A gear motor turns a carrier's wheel fork through a toothed slewing ring. This is the gear on the motor's shaft.

Datum: the motor's mounting face, distances downward along the shaft.
- The ring has 99 teeth of module 5. Its teeth lie from 29 to 73 mm, and its axis is 310 mm from the shaft's.
- The motor is lowered with the gear on its shaft through a 140 mm bore.
- The shaft is 40 mm, with its shoulder at 12 mm and its end at 53 mm. Its key is 12 mm wide, 36 mm long and stands 3 mm out. The end is tapped M10 for a screw and a 50 x 5 mm washer.
- The turning fork sweeps past below, at 73 mm; nothing may touch it.
- The fork needs 1,500 N m, 2,200 N m at peak, at 15° a second, in both directions.
- Grease-lubricated, indoors; 48 a year.

The centre distance leaves 2 x 310 / 5 - 99 = 25 teeth. Their tips measure 135 mm, so the gear passes the 140 mm bore with the motor.

At peak the gear carries 2,200 x 25 / 99 = 556 N m, or 8.9 kN at the teeth. It is 58 mm wide and ends at 70 mm, 3 mm above the fork, so 41 mm of it meets the ring. Root stress is about 8,900 / (41 x 5 x 0.34) = 128 MPa. Slow, heavily loaded teeth wear at the flanks, so I hob them in 16MnCr5 and case-harden them; the bore is ground afterwards, because hardening distorts it.

A 56 mm recess, 16 mm deep, swallows the washer and the screw's head, 15 mm together. Without it they would stand in the fork's path. The hub keeps 41 mm on the shaft. The key is the hardest-worked place: 2 x 556,000 / (40 x 3 x 36) = 257 MPa at peak.

The model, in CadQuery:

```python
"""Steer pinion.

z = 0 is the end that sits on the shaft's shoulder, 12 mm below the motor's mounting face; +z points down the shaft, toward the fork.
"""

from math import acos, cos, pi, radians, sin, tan
import cadquery as cq

WASHER = (50, 5)
RING_MODULE = 5
STEER_TEETH = 25
STEER_SHAFT = 40
STEER_PINION_W = 58
STEER_RECESS = 16
KEYS = {32: (10, 3.3), 40: (12, 3.3), 70: (20, 4.9)}  # DIN 6885: width, and depth in the hub


def gear_outline(module, teeth, phase=0, backlash=0.2):
    """Involute teeth of 20 degrees; one is centred on the x axis, or so many pitches beside it."""
    r = module * teeth / 2
    base, tip, root = r * cos(radians(20)), r + module, r - 1.25 * module
    involute = lambda radius: tan(acos(min(base / radius, 1))) - acos(min(base / radius, 1))
    half = lambda radius: (pi * module / 2 - backlash) / (2 * r) + involute(r) - involute(radius)
    at = lambda radius, angle: cq.Vector(radius * cos(angle), radius * sin(angle), 0)
    curve, slant = module * (0.38 + 2 / teeth), acos(min(base / (root + module / 3), 1))  # the hob's fillet, and the flank's slant there
    foot, step, edges = root + curve * (1 - sin(slant)), 2 * pi / teeth, []
    low, toe = max(base, foot), min(half(foot) + curve * cos(slant) / root, 0.495 * step)
    for k in range(teeth):
        a = (k + phase) * step
        edges.append(cq.Edge.makeThreePointArc(at(tip, a - half(tip)), at(tip, a), at(tip, a + half(tip))))
        edges.append(cq.Edge.makeThreePointArc(at(root, a + toe), at(root, a + step / 2), at(root, a + step - toe)))
        for s in (-1, 1):
            edges.append(cq.Edge.makeSpline([at(radius, a + s * half(radius)) for radius in (low + (tip - low) * f for f in (0, 0.1, 0.3, 0.6, 1))]))
            edges.append(cq.Edge.makeTangentArc(at(root, a + s * toe), at(1, a + s * (toe - pi / 2)), at(foot, a + s * half(foot))))
            if low > foot:
                edges.append(cq.Edge.makeLine(at(foot, a + s * half(low)), at(low, a + s * half(low))))
    return cq.Wire.assembleEdges(edges)


def keyway(d, length):
    """A DIN 6885 keyway in a hub of bore d."""
    w, depth = KEYS[d]
    return cq.Workplane("XY").box(d / 2 + depth, w, length, centered=(False, True, False))


def make_steer_pinion():
    w, d, recess = STEER_PINION_W, STEER_SHAFT, WASHER[0] + 6
    bore = (
        cq.Workplane("XZ")
        .polyline([
            (0, 0),
            ((d + 1) / 2, 0),
            (d / 2, 0.5),
            (d / 2, w - STEER_RECESS),
            (recess / 2, w - STEER_RECESS),
            (recess / 2, w),
            (0, w),
        ])
        .close()
        .revolve(360, (0, 0, 0), (0, 1, 0))
    )
    return (
        cq.Workplane("XY")
        .newObject([gear_outline(RING_MODULE, STEER_TEETH)])
        .toPending()
        .extrude(w)
        .cut(bore)
        .cut(keyway(d, w))
    )


result = make_steer_pinion()
```
